A GPS puck stands on a solid round rod, 8 mm across, above the nose of a quadcopter. You're designing what holds the rod's lower end upright on the frame's plate.

Four M3 screws come up through the plate on a 20 mm square round the rod's axis, and get lock nuts 5.5 across flats on top. Reckon with 2 N sideways, 110 mm above the plate. The rod has to come out again for repairs and mustn't turn in flight. The puck's lead, 4.2 mm thick, crosses behind the rod, level and from side to side, and must be tied there with a cable tie, 2.5 x 1 mm, about 12 mm above the plate. The space in front of the rod is free for a tool. We make 300 a year.

2 N at 110 mm is a moment of 220 N mm. At worst it acts along a diagonal, on two screws 28 mm apart. That is 8 N a screw, so a 2.5 mm base is plenty. It is a cross of two arms, 7.4 mm wide, that reach only to the screws.

The rod stands in a socket 13.5 mm deep with a bore of 8.2 mm and a 1.7 mm wall. A 2 mm slit down the front lets an M2.5 screw close the socket on it. The slit stops 3 mm above the base, which stays whole. The solid rod can't be crushed, and loosening one screw frees it.

On the rear a small bridge leaves an opening of 3 x 1.2 mm, and the tie slips through it. Bridge and ears would need support in a filament print. PA12 powder needs none, and is tough enough to be clamped again and again.

CAD program (CadQuery, mm):

```python
"""Mast foot."""

import math
import cadquery as cq

CORNERS = ((-1, -1), (-1, 1), (1, 1), (1, -1))  # front left, front right, rear right, rear left
M3_HOLE, M25_HOLE = 3.2, 2.7
MAST_BORE = 8.2
FOOT_PITCH, FOOT_EAR, FOOT_T, FOOT_SOCKET_H, FOOT_CLAMP_Z = 20, 3.7, 2.5, 16, 13
SOCKET_D = 11.6
CLAMP_X = -7.9
CLAMP_W = 8
CLAMP_D = 5.8
SLIT = 2
GPS_LEAD_D, EYE_W, EYE_GAP, EYE_T = 4.2, 3, 1.2, 1  # the puck's lead, and the eye for its tie: opening's width and depth, bridge's thickness
FOOT_EYE_Z = 12
FOOT_HOLES = [(sx * FOOT_PITCH / 2, sy * FOOT_PITCH / 2) for sx, sy in CORNERS]


def half_section(*points):
    """A round piece, revolved from its half section (radius, z)."""
    return cq.Workplane("XZ").polyline(points).close().revolve(360, (0, 0, 0), (0, 1, 0))


def clamp(body, z, slit_from, slit_to):
    """The body with the ears and slit of a mast clamp."""
    axis = cq.Workplane("XZ", origin=(CLAMP_X, 0, z))
    ears = axis.circle(CLAMP_D / 2).extrude(CLAMP_W / 2, both=True)
    root = cq.Workplane(origin=(CLAMP_X, 0, z)).box(
        -MAST_BORE / 2 - CLAMP_X, CLAMP_W, CLAMP_D, centered=(False, True, True)
    )
    screw = axis.circle(M25_HOLE / 2).extrude(CLAMP_W / 2, both=True)
    slit = cq.Workplane(origin=(CLAMP_X - CLAMP_D, 0, slit_from)).box(
        CLAMP_D - CLAMP_X, SLIT, slit_to - slit_from, centered=(False, True, False)
    )
    return body.union(ears).union(root).cut(screw).cut(slit)


def tie_eye(body, x, z):
    """The body with a bridge for a cable tie on its +x side; the tie runs along z."""
    bridge = cq.Workplane(origin=(x - 0.8, 0, z)).box(
        0.8 + EYE_GAP + EYE_T, 2 * EYE_W, GPS_LEAD_D, centered=(False, True, True)
    )
    opening = cq.Workplane(origin=(x, 0, z)).box(EYE_GAP, EYE_W, GPS_LEAD_D, centered=(False, True, True))
    return body.union(bridge).cut(opening)


slot_length = FOOT_PITCH * math.sqrt(2) + 2 * FOOT_EAR
foot = (
    cq.Workplane()
    .slot2D(slot_length, 2 * FOOT_EAR, 45)
    .extrude(FOOT_T)
    .union(cq.Workplane().slot2D(slot_length, 2 * FOOT_EAR, 135).extrude(FOOT_T))
    .edges("|Z")
    .edges(cq.selectors.BoxSelector((-6, -6, -1), (6, 6, FOOT_T + 1)))
    .fillet(6)
)

socket = half_section(
    (0, FOOT_T),
    (SOCKET_D / 2 + 1.2, FOOT_T),
    (SOCKET_D / 2, FOOT_T + 1.2),
    (SOCKET_D / 2, FOOT_SOCKET_H),
    (0, FOOT_SOCKET_H),
)
socket = socket.edges("%CIRCLE").edges(">>Z[-2]").fillet(1)
socket = socket.faces(">Z").edges("%CIRCLE").fillet(0.6)
foot = foot.union(socket)

foot = clamp(foot, FOOT_CLAMP_Z, FOOT_T + 3, FOOT_SOCKET_H)
foot = tie_eye(foot, SOCKET_D / 2, FOOT_EYE_Z)

bore = half_section(
    (0, FOOT_T),
    (MAST_BORE / 2, FOOT_T),
    (MAST_BORE / 2, FOOT_SOCKET_H - 0.4),
    (MAST_BORE / 2 + 0.4, FOOT_SOCKET_H),
    (0, FOOT_SOCKET_H),
)
foot = foot.cut(bore)
foot = foot.cut(cq.Workplane().pushPoints(FOOT_HOLES).circle(M3_HOLE / 2).extrude(FOOT_T))

result = foot
```
